- Carries two servomotors behind a gear case at the rear of a robot's forearm, and closes the case.
- Datum: the forearm's axis, with X through both motors.
- Motors: 70 mm square, 2.3 kg each, at X = ±48 mm. Each has a pilot of 39.98 mm, 3 mm long, and four M5 threads on a 52 mm square in its front face.
- The motors' pinions mesh in the case at fixed centres, so this part sets their place.
- Gear case: opening 124 × 70 mm; four M4 threads at (±6, ±41); 6 mm locating pins at (±72, 0).
- All of it turns with the forearm, within a radius of 92 mm.
- Peak torque 2 N m per motor.
- 100 a year.

The motors' threads face forward, so their screws must go in from the gear side before the plate closes the case. I sink the M5 heads 5.5 mm into an 8 mm plate, which leaves 2.5 mm under them. That is enough for 2 N m and a short 2.3 kg motor.

The 40 mm pilot bores and 6 mm pin holes are what set the gears' centres, so they are milled in one piece of 6061-T6 plate. The pin holes come within 1 mm of the pilot bores. That web is thin, and the holes need a light finishing cut.

The outline is 166 mm long, 70 mm high at the ends and 94 mm in the middle, where the M4 screws sit. With its corners rounded it swings at about 88 mm, inside the 92 mm allowed.

The part in CadQuery (millimetres):

```python
"""Motor plate."""

import math
import cadquery as cq


def corners(x, y, at=(0, 0)):
    return [(at[0] + i * x, at[1] + j * y) for i, j in ((1, 1), (-1, 1), (-1, -1), (1, -1))]


def centres(stage):
    return stage[0] * (stage[1] + stage[2]) / 2


CLEARANCE = {3: 3.4, 4: 4.5, 5: 5.5, 6: 6.6, 8: 9, 10: 11, 12: 13, 16: 18.5}
CAP_HEAD = {3: (5.5, 2.5), 4: (7, 3), 5: (8.5, 4), 6: (10, 5), 8: (13, 6), 10: (16, 8), 12: (18, 10), 16: (24, 14)}  # ISO 4762: head, key
DOWEL = (6, 12, 6)
WRIST_MOTOR = (70, 6, 126, 40, 36)
SMALL_MOTOR_SCREWS = corners(26, 26)
REAR_STAGE = (0.8, 20, 60)
SHAFT_X = 16
WRIST_MOTOR_X = SHAFT_X + centres(REAR_STAGE)
DRIVE_CASE = (-22, 10)
DRIVE_FACE = -30
DRIVE_OUTLINE = [(83, 35, 6), (36, 35, 20), (16, 47, 20), (-16, 47, 20), (-36, 35, 20), (-83, 35, 6),
                 (-83, -35, 6), (-36, -35, 20), (-16, -47, 20), (16, -47, 20), (36, -35, 20), (83, -35, 6)]
DRIVE_SCREWS, DRIVE_DOWELS = corners(6, 41), [(72, 0), (-72, 0)]


WRIST_MOTORS_AT = [(WRIST_MOTOR_X, 0), (-WRIST_MOTOR_X, 0)]

front = DRIVE_CASE[0]
piece = (
    cq.Workplane("XY", origin=(0, 0, DRIVE_FACE))
    .polyline([(x, y) for x, y, _ in DRIVE_OUTLINE])
    .close()
    .extrude(front - DRIVE_FACE)
)
# The third number of each outline point rounds the corner.
for x, y, radius in DRIVE_OUTLINE:
    corner = cq.selectors.NearestToPointSelector((x, y, (DRIVE_FACE + front) / 2))
    piece = piece.edges("|Z").edges(corner).fillet(radius)

# Clearance holes for cap screws, whose heads bear at the seat.
motor_screws = [p for at in WRIST_MOTORS_AT for p in corners(*SMALL_MOTOR_SCREWS[0], at)]
piece = (
    piece.faces(">Z").workplane(origin=(0, 0, front))
    .pushPoints(WRIST_MOTORS_AT).hole(WRIST_MOTOR[3])
    .pushPoints(motor_screws).cboreHole(CLEARANCE[5], math.ceil(CAP_HEAD[5][0] + 1), 5.5)
    .pushPoints(DRIVE_SCREWS).hole(CLEARANCE[4])
    .pushPoints(DRIVE_DOWELS).hole(DOWEL[0])
)

result = piece
```
